- Holds the main bearing of a robot's central lift above its base.
- Heights are from the floor of the base's round recess, which is 250 H8 and 2 deep.
- Eight M6 screws come up through the base on a 236 circle, 15° either side of each diagonal.
- The bearing is 220 outside, 170 inside and 20 wide; its underside must stand at 101. Only its outer ring may be supported.
- A deck lies at 117 and clamps the bearing from above, in a recess 4.5 deep with a 0.5 shim. Its eight M6 screws are on a 235 circle, evenly spaced, four of them on the diagonals.
- Turning parts under the bearing are up to 188 in diameter. Fixed columns outside leave a 288 circle free; on one side the lift's gearmotor leaves only 264.
- Cables with USB plugs must leave sideways from the middle, near the base.
- The lift presses down with 5.3 kN, and the deck passes on up to 1,000 N m of tipping. The robot's mass is limited.
- 300 a year.

Everything here is round and must share one axis, so I turn the pedestal from thick 6061 tube. Aluminium keeps the mass down, and strength is no concern: 5,300 N on about 5,600 mm² of wall between the windows is 1 MPa, and the tipping adds about 1,000,000 × 125 / 39,000,000 = 3 MPa.

The outside is 249.9 mm for the recess, and the height is 117 mm. The bearing seat is 220 mm across and 16 mm deep, so the 20 mm bearing stands 4 mm proud for the deck to clamp. Under it a 12 mm ledge with a 206 mm bore carries the outer ring and clears the turning parts.

Below the ledge the bore opens to 222 mm. The wall left there, 14 mm, has room for M6 threads along its middle.

Two straight milling cuts, 80 mm wide and 56 mm high, make four windows at the foot. The plugs pass through one of them. The foot screws stand in the solid wall between.

The model, in CadQuery:

```python
"""Pedestal. z = 0 is the recess floor; base_top and the sizes that end in _z count from the ground, 43 lower."""

from math import cos, radians, sin
import cadquery as cq

base_z, base_t = 27, 6
base_top = base_z + base_t
foot_t = 12
foot_recess = 2
pedestal_d, pedestal_bore, pedestal_hollow, pedestal_ledge, pedestal_window_w, pedestal_window_h = 250, 206, 222, 12, 80, 56
register_play, pedestal_lead_in = 0.1, 0.3  # the pedestal is turned so much under its recess, and chamfered so much at its foot
pedestal_foot_circle, pedestal_foot_azimuths = 236, [corner + lean for corner in (45, 135, 225, 315) for lean in (-15, 15)]
deck_z = 160
deck_bolt_circle = 235
deck_bolts = 8
deck_recess = 4
deck_thread_l = 16
pedestal_z = base_top + foot_t - foot_recess
pedestal_h = deck_z - pedestal_z
nut_bearing = (170, 220, 20)  # crossed roller bearing RB17020
nut_bearing_z = deck_z + deck_recess - nut_bearing[2]
PITCH = {3: 0.5, 4: 0.7, 5: 0.8, 6: 1, 8: 1.25, 10: 1.5}
TAP_DRILL = {3: 2.5, 4: 3.3, 5: 4.2, 6: 5, 8: 6.8}


def polar(radius, azimuth):
    return radius * cos(radians(azimuth)), radius * sin(radians(azimuth))


def circle_of(diameter, count, start=0):
    return [polar(diameter / 2, start + 360 * k / count) for k in range(count)]


pedestal_feet = [polar(pedestal_foot_circle / 2, azimuth) for azimuth in pedestal_foot_azimuths]
deck_holes = circle_of(deck_bolt_circle, deck_bolts)


def drill(places, diameter, depth):
    """Cutters for holes that run up from z = 0."""
    return cq.Workplane("XY").pushPoints(places).circle(diameter / 2).extrude(depth)


def tap_blind(places, size, depth):
    """Blind threads, drilled three pitches deeper."""
    return drill(places, size, depth).union(drill(places, TAP_DRILL[size], depth + 3 * PITCH[size]))


def disc(diameter, z0, z1):
    return cq.Workplane("XY", origin=(0, 0, z0)).circle(diameter / 2).extrude(z1 - z0)


pedestal = (
    disc(pedestal_d - register_play, 0, pedestal_h)
    .faces("<Z").edges().chamfer(pedestal_lead_in)
    .cut(disc(pedestal_bore, 0, pedestal_h))
    .cut(disc(pedestal_hollow, 0, nut_bearing_z - pedestal_ledge - pedestal_z))
    .cut(disc(nut_bearing[1], nut_bearing_z - pedestal_z, pedestal_h))
    .faces(">Z").edges(cq.selectors.RadiusNthSelector(0)).chamfer(0.8)
)

window = cq.Workplane("XY").box(2 * pedestal_d, pedestal_window_w, pedestal_window_h, centered=(True, True, False))
pedestal = pedestal.cut(window).cut(window.rotate((0, 0, 0), (0, 0, 1), 90))

pedestal = (
    pedestal
    .cut(tap_blind(pedestal_feet, 6, deck_thread_l))
    .cut(tap_blind(deck_holes, 6, deck_thread_l).mirror("XY").translate((0, 0, pedestal_h)))
)

result = pedestal
```
